On the 19 mm shaft of a servo motor, this pinion drives a 65-tooth spur gear of module 2 and 20° pressure angle, 88 mm away, in the elbow of a robot arm; it carries up to 6.3 N m in both directions, at up to 4,450 rpm, in grease. From the motor's flange face, the shaft's shoulder is at 4 mm and its end at 35 mm, and the gear's 12 mm face lies from 23 to 35 mm; the shaft has a 6 mm key and an M6 end thread, whose 25 mm washer must press on the pinion and never on the shaft. Motor and pinion enter together through a 70 mm bore, and 300 sets are built a year.

An 88 mm centre distance at module 2 leaves 88 − 65 = 23 teeth. The tip diameter is 50 mm, which passes the 70 mm bore easily.

The peak tooth force is 6.3 / 0.023 = 274 N, or about 35 MPa at the root, so strength is not the issue. Wear and noise at 4,450 rpm are. I use 16MnCr5, hobbed and case-hardened, with bore and clamped faces ground afterwards. Hardening warps the flanks too, and they run at 10.7 m/s, so a gear grinder then finishes them to ISO 1328 grade 6. The teeth are thinned by 0.1 mm for play.

The shaft offers 31 mm beyond its shoulder. The pinion is 31.5 mm long, so the washer clamps it against the shoulder and stays 0.5 mm off the shaft's end. The teeth are 13.5 mm wide and overlap the gear by 0.5 and 1 mm.

Behind them a plain collar of 34 mm reaches the shoulder. It leaves at least 4.3 mm of steel over the keyway, which is broached right through.

CAD program (CadQuery, mm):

```python
"""J3 pinion (J3 is the elbow's axis). z = 0 is its free end, 35.5 mm from the motor's flange face; z points to the motor, and the shaft's shoulder is at z = 31.5."""

import math
import cadquery as cq

KEYS = {5: (2, 2.3), 6: (2.5, 2.8), 8: (3, 3.3)}  # DIN 6885-1, by the key's width: rise above the shaft, depth in the hub


def polar(radius, angle):
    return radius * math.cos(math.radians(angle)), radius * math.sin(math.radians(angle))


# The motor
shaft = 19
shaft_l = 35
key = 6
pilot_h = 3
shoulder = pilot_h + 1  # From the flange to the shoulder of the shaft.
keyway_top = shaft / 2 + KEYS[key][1]

END_PLAY = 0.5
MODULE = 2
BACKLASH = 0.1
J3_TEETH = (23, 65)
J3_MOTOR_Y = 2
J3_GEAR_Y = -33
J3_GEAR_W = 12

J3_PINION_Y = J3_MOTOR_Y - shaft_l - END_PLAY
J3_PINION_L, J3_PINION_W = J3_MOTOR_Y - shoulder - J3_PINION_Y, J3_GEAR_Y + J3_GEAR_W + 1 - J3_PINION_Y


def gear_outline(teeth):
    """Teeth of 20 degrees, one centred on +x; a single arc stands in for each involute flank, and the tips run out past the blank."""
    pitch = MODULE * teeth / 2
    base, root, tip = pitch * math.cos(math.radians(20)), pitch - 1.25 * MODULE, pitch + MODULE + 0.2

    def involute(r):
        a = math.acos(min(base / r, 1))
        return math.tan(a) - a

    def half(r):
        return math.degrees((math.pi * MODULE / 2 - BACKLASH) / (2 * pitch) + involute(pitch) - involute(r))

    flanks = []
    for k in range(teeth):
        for side, radii in ((-1, (root, pitch, tip)), (1, (tip, pitch, root))):
            flanks.append([polar(r, 360 * k / teeth + side * half(r)) for r in radii])

    start, middle, end = flanks[0]
    outline = cq.Workplane("XY").moveTo(*start).threePointArc(middle, end)
    for start, middle, end in flanks[1:]:
        outline = outline.lineTo(*start).threePointArc(middle, end)
    return outline.close()


teeth = J3_TEETH[0]
length = J3_PINION_L
edge = 0.5
tip_r = MODULE * (teeth + 2) / 2
hub_r = 34 / 2
bore_r = shaft / 2

blank = (
    cq.Workplane("XZ")
    .polyline([
        (tip_r - edge, 0),
        (tip_r, edge),
        (tip_r, J3_PINION_W - edge),
        (tip_r - edge, J3_PINION_W),
        (hub_r, J3_PINION_W),
        (hub_r, length - edge),
        (hub_r - edge, length),
        (bore_r + edge, length),
        (bore_r, length - edge),
        (bore_r, edge),
        (bore_r + edge, 0),
    ])
    .close()
    .revolve(360, (0, 0, 0), (0, 1, 0))
)

keyway = cq.Workplane("XY").box(keyway_top, key, length, centered=(False, True, False))

result = gear_outline(teeth).extrude(length).intersect(blank).cut(keyway)
```
